A short circuit presses a transformer's low-voltage coil inward with 0.73 MPa, and these pieces pass that load to the core limb. Two work together at each of nine places on three limbs. That is 54 per unit and 16,200 a year.

From the limb's axis, the taped limb's sides are at x = ±87 and the coil's inner faces at x = ±110. Eight places are centred on y = ±23 and ±60. The ninth is at the rear, between the limb at y = 157 and the coil's round inside, radius 110 about y = 70.

The tape is 890 mm high, with 60 mm free above it and 70 below. One piece of each two is on the limb before the coil is lowered over it; the other follows from above. Gaps may be 1 mm off, yet the coil must end up tight.

Cooling air rises between the places. The limb is earthed, and the coil may reach 155 °C.

A gap that may be 1 mm off has to be filled tight, so each place gets two equal tapers, one bonded tip up and one driven tip down. Pultruded GRP insulates, stands the heat and comes as straight bar. It is sawn to 890 mm, and one face is routed to the taper.

- **Taper, 20 to 3 mm:** two together fill 23 mm when level. The slope is 17 in 890, so 1 mm of gap costs 52 mm of travel, which fits the free height at the sides. At the rear the round face leaves 22.5 mm: the driven wedge stops 24 mm higher, and may need trimming. So gentle a slope holds by friction.
- **Thick end, 20 mm:** the coil still passes the bonded wedge with 3 mm to spare at the sides.
- **Width, 20 mm:** air keeps channels 26 and 17 mm wide between the wedges. The most loaded one supports 41.5 mm of coil: 0.73 × 41.5/20 = 1.5 MPa.

The part in build123d (millimetres):

```python
"""Limb wedge. Used in pairs: one is bonded to the limb, tip up, and the other is driven down between it and the coil, wet with resin. Drawn as the bonded one stands, with its back to the limb on x = 0 and its thick end on z = 0."""

from build123d import *

CORE_STEPS = [(170, 108), (160, 122), (130, 133), (110, 137), (90, 141)]
(CORE_W, MAIN_PACKET_Y), CORE_Y, SHEET_T = CORE_STEPS[0], CORE_STEPS[-1][1], 0.27
BANDAGE_T, BANDAGE_H = 2, 890
LV_R = 113
FORMER_T = 3
WEDGE_GAP, WEDGE_W, WEDGE_TIP = LV_R - FORMER_T - CORE_W / 2 - BANDAGE_T, 20, 3
WEDGE_T = WEDGE_GAP - WEDGE_TIP

with BuildPart() as wedge:
    with BuildSketch(Plane.XZ):
        Polygon((0, 0), (WEDGE_T, 0), (WEDGE_TIP, BANDAGE_H), (0, BANDAGE_H), align=None)
    extrude(amount=WEDGE_W / 2, both=True)

result = wedge.part
```
